A drone's outrunner motor turns on this part at up to 5,900 rpm. Heights are from the lower face of the lower bearing. Two bearings, 5 mm bore and 4 mm wide, sit at 0 to 4 and 22 to 26 mm; their inner rings are 7.6 mm across. The motor bell's hub has a 5.00 mm bore from 28 to 34 mm, and above it a propeller lock with a 5.1 mm bore needs centring. Torque goes from bell to lock directly. The propeller lifts the bell with 26 N. The bell must come off the bearings for service, from above, and 4.5 mm is free below the lower bearing. Moist, dusty air; 4,000 a year.

Thrust tries to pull the shaft up out of its bearings, so a retaining ring sits under the lower one. The groove is 4.8 mm across in a 4.98 mm journal, a shoulder of 1.4 mm2: 26 N gives 19 MPa. With the ring off, and the demountable compound in the 0.02 mm bearing fit broken, bell and shaft come out together.

Between upper bearing and bell is a collar, 7 mm across and 2 mm thick. It rests on the inner ring only, clear of the shield, and gives the bell a square face to be pressed against. The seat above is 5.03 mm, 0.03 mm over the bell's bore. It runs on 3 mm past the hub to centre the propeller lock.

Stainless 420 resists the damp and can be hardened. The shaft is turned with stock, hardened to 50 HRC, then ground on journal and press seat, where the hundredths matter. A grinding wheel cannot cut a sharp corner, and the radius that it leaves would hold the bell off the collar. So there is an undercut on each side of the collar, 0.5 mm wide and 0.1 mm deep, which is turned before hardening. It leaves the bell 5.5 mm of its 6 mm hub to grip by. Both ends are chamfered for assembly.

CAD program (FreeCAD, mm):

```python
"""Motor shaft. The lower face of the lower bearing, from which the brief counts heights, is at z = 22."""

import FreeCAD as App
import Part
from FreeCAD import Vector

BELL_ROOF = 50
SHAFT_GROOVE = (4.8, 21.2, 22)  # DIN 471: the ring goes on from the shaft's lower end
SHAFT_OUT = [(2.2, 20), (2.49, 20.3), (2.49, 48), (3.5, 48), (3.5, BELL_ROOF), (2.515, BELL_ROOF), (2.515, 58.6), (2.1, 59)]
UNDERCUTS = [(4.78, 47.5, 48), (4.83, BELL_ROOF, BELL_ROOF + 0.5)]  # the grinding wheel runs out here, on each side of the collar


def half(outer):
    """The half section of a round piece; the list of (radius, z) rises."""
    points = [(0, outer[0][1]), *outer, (0, outer[-1][1])]
    points.append(points[0])
    return Part.Face(Part.makePolygon([Vector(r, 0, z) for r, z in points]))


def groove(d, z0, z1):
    base = Vector(0, 0, z0)
    return Part.makeCylinder(d, z1 - z0, base).cut(Part.makeCylinder(d / 2, z1 - z0, base))


shaft = half(SHAFT_OUT).revolve(Vector(0, 0, 0), Vector(0, 0, 1), 360)
for cut in (SHAFT_GROOVE, *UNDERCUTS):
    shaft = shaft.cut(groove(*cut))

result = shaft.removeSplitter()
Part.show(result)
```
